Please design the plate that closes the hull's tail. Heights are from the floor's top face, sideways sizes from the centreline.

It lies against two cross bars with M6 threads at 165 mm each side, 18 and 98 mm up. Printed corner covers take a 6.3 mm screw at 178 mm each side, 58 mm up, in a flange behind the plate; beside the plate they begin 193.4 mm out. The deck's underside is at 116 mm.

The battery hatch, 290 mm wide, passes beneath and folds up outside the plate; the inside of its bend fills the corner to 1.5 mm above the floor. Two M5 thumb screws lock it, 100 mm each side and 18 mm up, into the lower bar.

The plate also carries a reset button and a charging socket, both with 16 mm threads and nuts, at half height, 137 mm to either side. Expect a 50 N tug on the charging lead. We need 50 a year.

All the neighbours meet one flat plane, so this is a flat laser-cut plate, 3 mm 5052-H32, painted. It is 386 mm wide and 116 mm high, which fills the space between floor and deck and stops 0.4 mm short of each corner cover.

The four bar screws and two corner screws get 6.6 mm holes. The thumb screws get 5.5 mm holes, because they only pass through to the bar behind. The button and the socket sit in 16.2 mm holes, where their nuts clamp the 3 mm wall and the charging lead's tug goes straight into the plate.

The bottom edge is the one place that needs care. The hatch's bend would foul a square corner, so the edge is cut up by 2 mm over 294 mm: 0.5 mm above the bend and 2 mm beyond each end of the hatch.

The part in build123d (millimetres):

```python
"""Tail plate. z = 0 is the ground, 116 mm below the floor's top face; y = 0 is the plate's outer face."""

from build123d import *

SIDES = (1, -1)  # left, right
CUT = Mode.SUBTRACT
CLEAR = {2.9: 3.4, 3: 3.4, 4: 4.5, 4.2: 4.5, 5: 5.5, 6: 6.6, 6.3: 6.6, 8: 9, 10: 11}
SHEET = 3
BELLY, DECK = 116, 235
TOP = DECK - SHEET
MID = (BELLY + TOP) / 2
BAR_DROP = 18
HATCH_X = 145
THUMB_SCREWS = [(s * 100, BELLY + BAR_DROP) for s in SIDES]
RESET_AT, CHARGE_AT, PANEL_HOLE = (137, MID), (-137, MID), 16.2  # in the tail plate
END_HALF_W = 193
END_SCREW_X, CORNER_SCREW_X = 165, 178


def circles(points, d, mode=CUT):
    with Locations(*points):
        Circle(d / 2, mode=mode)


def window(us, vs, r=0, mode=CUT):
    with Locations((sum(us) / 2, sum(vs) / 2)):
        width, height = abs(us[1] - us[0]), abs(vs[1] - vs[0])
        RectangleRounded(width, height, r, mode=mode) if r else Rectangle(width, height, mode=mode)


END_SCREWS = [(s * END_SCREW_X, z) for s in SIDES for z in (TOP - BAR_DROP, BELLY + BAR_DROP)]
CORNER_SCREWS = [(s * CORNER_SCREW_X, MID) for s in SIDES]


def end_plate_blank():
    window((-END_HALF_W, END_HALF_W), (BELLY, TOP), 1, Mode.ADD)
    circles(END_SCREWS + CORNER_SCREWS, CLEAR[6])


with BuildPart() as tail:
    with BuildSketch(Plane.XZ):
        end_plate_blank()
        window((-HATCH_X - 2, HATCH_X + 2), (BELLY - 2, BELLY + 2), 1)  # for the hatch's bend
        circles(THUMB_SCREWS, CLEAR[5])
        circles([RESET_AT, CHARGE_AT], PANEL_HOLE)
    extrude(amount=SHEET)

result = tail.part
```
